- Carries one end of a wheel axle under the base plate of an indoor wall-printing machine.
- Datum: the axle's centreline at its shoulder. The block lies outboard of the shoulder.
- The axle runs in a sealed bearing, 17 x 35 x 10 mm, whose inner ring sits against the shoulder. Outward thrust must be taken.
- The plate's flat underside is 64.07 mm above the centreline. It has two M5 threads 64 mm apart, 7.94 mm outboard, and a 5 mm pin midway between them that projects 6.5 mm.
- The pin must fix the block across the axle and leave it free along the axle.
- A housing wall stands 22 mm outboard.
- Loads: 350 N upward from the wheel, 210 N sideways from the belt drive at its stall.
- Plaster dust; 1,200 a year.

Axle and plate are 64 mm apart, so the block is a hanging plate with two ears, milled from 15.9 mm 6061-T6. The sideways 210 N at that drop makes 13.4 N m, which the screws 64 mm apart take as 210 N each. The ears are 8 mm thick and are screwed from below.

The bearing's seat is bored 34.98 mm, a light press, and 10 mm deep. Behind it the bore narrows to 30 mm, which leaves a lip 5.9 mm thick for the outward thrust. A body 45 mm wide keeps 5 mm of metal round the bearing, and the block ends 6 mm short of the housing wall.

The pin enters a slot in the top face, 5.02 mm wide, 8 mm long and 7.5 mm deep. It holds the axle square but lets the block settle along it. Root corners have 4.2 mm radii, so an ordinary end mill cuts them.

CAD program (FreeCAD, mm):

```python
"""Bearing block. Pinned to the chassis, so that the axles are parallel; its lip takes the axle's thrust.

Origin on the axle's centreline at its shoulder. Here y points up and -z outboard, so ROOM is downward and DOWN is outboard.
"""

import FreeCAD as App
import Part
from FreeCAD import Vector

ROOM = Vector(0, -1, 0)
DOWN = Vector(0, 0, -1)
ORIGIN = [Vector(0, 0, 0)]
SIDES = (-1, 1)
CLEAR = {3: 3.4, 4: 4.5, 5: 5.5, 6: 6.6, 8: 9}
LEAD_IN = 0.5
SEAT_PRESS = 0.02
SLIP = 0.02
DECK = 138
HOUSING_T = 1.9
CHASSIS_T = 9.53
CHASSIS_TOP = DECK - HOUSING_T
CHASSIS_UNDER = CHASSIS_TOP - CHASSIS_T
WHEEL_D = 125
AXLE_Z = WHEEL_D / 2
AXLE_BEARING = (17, 22.8, 35, 10)  # 6003: bore, inner ring, outside, width
BLOCK_W, BLOCK_T, BLOCK_LIP_D = 45, 15.875, 30
EAR_L, EAR_T, EAR_HOLE, EAR_ROOT = 16.5, 8, 9.5, 4.2
ALIGN_PIN, BLOCK_SLOT = (5, 16), (8, 7.5)  # a pin in the chassis squares each block; its slot, length and depth, lets it float along the axle


def bores(shape, points, way, d, depth):
    for at in points:
        shape = shape.cut(Part.makeCylinder(d / 2, depth, at, way))
    return shape


def slot_window(at, w, h, depth):
    """A slot, long along z, extruded downward from its centre at the top."""
    r, reach = w / 2, (h - w) / 2
    a, b = at + Vector(-r, 0, -reach), at + Vector(-r, 0, reach)
    c, d = at + Vector(r, 0, reach), at + Vector(r, 0, -reach)
    section = Part.Wire([
        Part.LineSegment(a, b).toShape(),
        Part.Arc(b, at + Vector(0, 0, reach + r), c).toShape(),
        Part.LineSegment(c, d).toShape(),
        Part.Arc(d, at + Vector(0, 0, -reach - r), a).toShape(),
    ])
    return Part.Face(section).extrude(ROOM * depth)


def hanger(width, below, above, t):
    """A plate that hangs under the chassis by two ears, screwed from below"""
    half, ear = width / 2, above - EAR_T
    outline = [(half, -below), (half, ear), (half + EAR_L, ear), (half + EAR_L, above)]
    outline += [(-x, y) for x, y in reversed(outline)]
    points = [Vector(x, y, 0) for x, y in outline]
    plate = Part.Face(Part.makePolygon(points + points[:1])).extrude(DOWN * t)
    corners = [
        e for e in plate.Edges
        if abs(e.CenterOfMass.z + t / 2) < 0.001 and abs(e.CenterOfMass.x) < half + 1
    ]
    plate = plate.makeFillet(EAR_ROOT, corners)
    return bores(plate, [Vector(side * (half + EAR_HOLE), above, -t / 2) for side in SIDES], ROOM, CLEAR[5], EAR_T)


_, _, outside, width = AXLE_BEARING
housing = hanger(BLOCK_W, BLOCK_W / 2, CHASSIS_UNDER - AXLE_Z, BLOCK_T)
housing = bores(housing, ORIGIN, DOWN, outside - SEAT_PRESS, width)
seat_r = (outside - SEAT_PRESS) / 2
housing = housing.cut(Part.makeCone(seat_r + LEAD_IN, seat_r, LEAD_IN, ORIGIN[0], DOWN))
housing = bores(housing, ORIGIN, DOWN, BLOCK_LIP_D, BLOCK_T)
slot = ALIGN_PIN[0] + SLIP
housing = housing.cut(slot_window(Vector(0, CHASSIS_UNDER - AXLE_Z, -BLOCK_T / 2), slot, *BLOCK_SLOT))

result = housing
Part.show(result)
```
